This part passes a servo's motion to the next link of a camera head, through a supporting bearing. Heights are from the end of the servo's spline.

1. Spline: 25 teeth, 5.9 mm outside, 5.3 mm at the roots, M3 thread in its end 4.8 mm deep. The servo's collar lies at -3.8 mm.
2. Bearing: 12.7 mm bore, 3.97 mm wide, its inner ring 14.9 mm outside, its upper face at 15.9 mm. The inner ring must turn with this part.
3. The bearing's fixed holder ends at 15.6 mm.
4. The next link and a 3 mm spacer ring seat at 21.6 mm. Both have 12.7 mm bores and four clearance holes for M3 on a 19.6 mm circle.
5. The head must stay on when it is lifted by the camera.
6. Torque: 1 N m at stall.
7. 120 a year.

Shaft, flange and pilot share one axis, so the part is turned from 6061 bar.

The shaft is 12.71 mm in diameter, a light press in the bearing. A 14.6 mm shoulder touches only the inner ring. The 25 mm flange starts 1 mm above the fixed holder and is 5 mm thick, with four M3 threads. A 12.6 mm pilot rises 5 mm, through the spacer and 2 mm into the next link.

The socket for the spline is 3.2 mm deep and ends 0.6 mm above the collar. A 0.8 mm undercut at its floor takes the broach's chips, and with the lead-in about 2 mm of full teeth remain. At 1 N m they carry 357 N on about 15 mm², or 24 MPa.

An M3 screw through the centre holds the part on the spline. Its head seats 5.5 mm below the pilot's end, and a 25 mm screw reaches 3.9 mm into the servo's thread.

CAD program (CadQuery, mm):

```python
"""Hub shaft. Origin: on the axis, 15.4 mm below the end of the servo's spline; z points to the next link. Its socket fits the 25-tooth servo spline, and the central screw draws the socket's floor onto the spline's end."""

import math
import cadquery as cq

M3 = 3
CLEAR = {M3: 3.4}
LEAD_IN = 0.4
JOURNAL_PRESS = 0.01
SPLINE_TOP = 15.4
SPLINE_D = 5.9
SPLINE_ROOT = 5.3
SPLINE_TEETH = 25
SIDE_H = 26
RING_D = 25
PATTERN_D = 19.6
PATTERN_BORE = 12.7
HEAD_SHAFT_D = 12.7  # R1212
TOP_T = 5
SHAFT_FOOT, SOCKET_MOUTH, SPLINE_PLAY, HEAD_HUB_T, SPACER_T = 12.2, 6.2, 0.02, 5, 3
SOCKET_RELIEF_D, SOCKET_RELIEF_L = 6.1, 0.8  # undercut for the broach's chips, at the floor that the spline's end bears on
CENTRE_SINK_D = 6.5
CENTRE_SINK = 5.5
HEAD_HUB_Z = SIDE_H + TOP_T + 1
HEAD_FLOAT = 0.3  # the bearing stands clear of its seat's floor, and is bonded where the central screw has set it
HEAD_SHOULDER_D, HEAD_SHOULDER_Z = 14.6, SIDE_H + TOP_T + HEAD_FLOAT
HEAD_FACE = HEAD_HUB_Z + HEAD_HUB_T + SPACER_T  # where the next link is screwed on


def disc(radius, bottom, top, proud):
    """A disc between two heights, with a lead-in on its proud edges."""
    body = cq.Workplane("XY", origin=(0, 0, bottom)).circle(radius).extrude(top - bottom)
    return body.faces(proud).edges().chamfer(LEAD_IN)


def on_circle(diameter, count, start=0):
    return [(diameter / 2 * math.cos(a), diameter / 2 * math.sin(a)) for a in (math.radians(start + 360 * k / count) for k in range(count))]


def spline_outline(play=0.0):
    """The 25-tooth servo spline."""
    tips, roots = on_circle(SPLINE_D + play, SPLINE_TEETH), on_circle(SPLINE_ROOT + play, SPLINE_TEETH, 180 / SPLINE_TEETH)
    return [p for pair in zip(tips, roots) for p in pair]


HUB_TOP, HUB_PILOT_TOP = HEAD_HUB_Z + HEAD_HUB_T, HEAD_FACE + 2

shaft, shoulder, pilot = (HEAD_SHAFT_D + JOURNAL_PRESS) / 2, HEAD_SHOULDER_D / 2, PATTERN_BORE / 2 - 0.05
hub = (
    disc(shaft, SHAFT_FOOT, HEAD_HUB_Z, "<Z")
    .union(disc(shoulder, HEAD_SHOULDER_Z, HEAD_HUB_Z, "<Z"))
    .union(disc(RING_D / 2, HEAD_HUB_Z, HUB_TOP, "<Z or >Z"))
    .union(disc(pilot, HUB_TOP, HUB_PILOT_TOP, ">Z"))
)

# socket
spline = cq.Workplane("XY", origin=(0, 0, SHAFT_FOOT)).polyline(spline_outline(SPLINE_PLAY)).close().extrude(SPLINE_TOP - SHAFT_FOOT)
relief = cq.Workplane("XY", origin=(0, 0, SPLINE_TOP)).circle(SOCKET_RELIEF_D / 2).extrude(-SOCKET_RELIEF_L)
mouth = cq.Solid.makeCone(SOCKET_MOUTH / 2, 0, SOCKET_MOUTH / 2, pnt=cq.Vector(0, 0, SHAFT_FOOT))  # lead-in
hub = hub.cut(spline).cut(relief).cut(cq.Workplane(obj=mouth))

# central screw
hub = hub.faces(">Z").workplane(origin=(0, 0, HUB_PILOT_TOP)).cboreHole(CLEAR[M3], CENTRE_SINK_D, CENTRE_SINK)
hub = hub.faces(">Z").edges(cq.selectors.RadiusNthSelector(0)).chamfer(LEAD_IN)

# screws of the next link
hub = hub.faces(">Z").workplane(origin=(0, 0, HUB_PILOT_TOP)).polarArray(PATTERN_D / 2, 45, 360, 4).hole(M3)

result = hub
```
